A clock's minute hand is driven through a friction clutch on the centre arbor. A coil spring presses the driving wheel forward, and this part is what the spring's rear end pushes against.

- The arbor has a shoulder 3.45 mm across that faces the rear. Behind it comes a knurled seat, 3.0 mm nominal and 3.5 mm long, then a plain shaft of 2.9 mm.
- The spring is 5.6 mm outside and 4.0 mm inside. Its rear end must stand level with the shoulder, or the clutch slips at the wrong torque.
- The spring pushes rearward with 28 N, always. The part turns with the arbor.
- A barrel turns close by: stay within 5 mm of the arbor's axis.
- Never removed in service. 20,000 a year.

A plain ring is enough, since the arbor already has both the stop and the grip. The ring is pressed on from the rear until its front face meets the 3.45 mm shoulder. That sets the spring's length without a gauge.

The bore is 3.0 mm, so the ring passes the 2.9 mm shaft freely and bites only on the knurl. It is 3 mm long and lies wholly on the 3.5 mm seat. The knurl has to hold 28 N for good, and I would prove that by pushing off a few samples.

The outside matches the spring at 5.6 mm, so the end coil is backed, and the ring stays well inside the 5 mm of room. Both outer edges have a chamfer of 0.15 mm.

Free-cutting C360 brass is softer than the steel knurl, which can cut its own grip. The ring is turned, bored and parted off from bar in one go.

The part in CadQuery (millimetres):

```python
"""Clutch collar. z runs forward along the arbor's axis; the shoulder that the ring meets is at z = 12.5."""

import cadquery as cq

EDGE = 0.15

CANNON_BORE = 3
CLUTCH_Z = 12.5
CLUTCH_D = 5.6
COLLAR_L = 3

result = (
    cq.Workplane("XY", origin=(0, 0, CLUTCH_Z - COLLAR_L))
    .circle(CLUTCH_D / 2)
    .extrude(COLLAR_L)
    .edges("%CIRCLE")
    .chamfer(EDGE)
    .faces(">Z")
    .workplane(origin=(0, 0, CLUTCH_Z))
    .hole(CANNON_BORE)
)
```
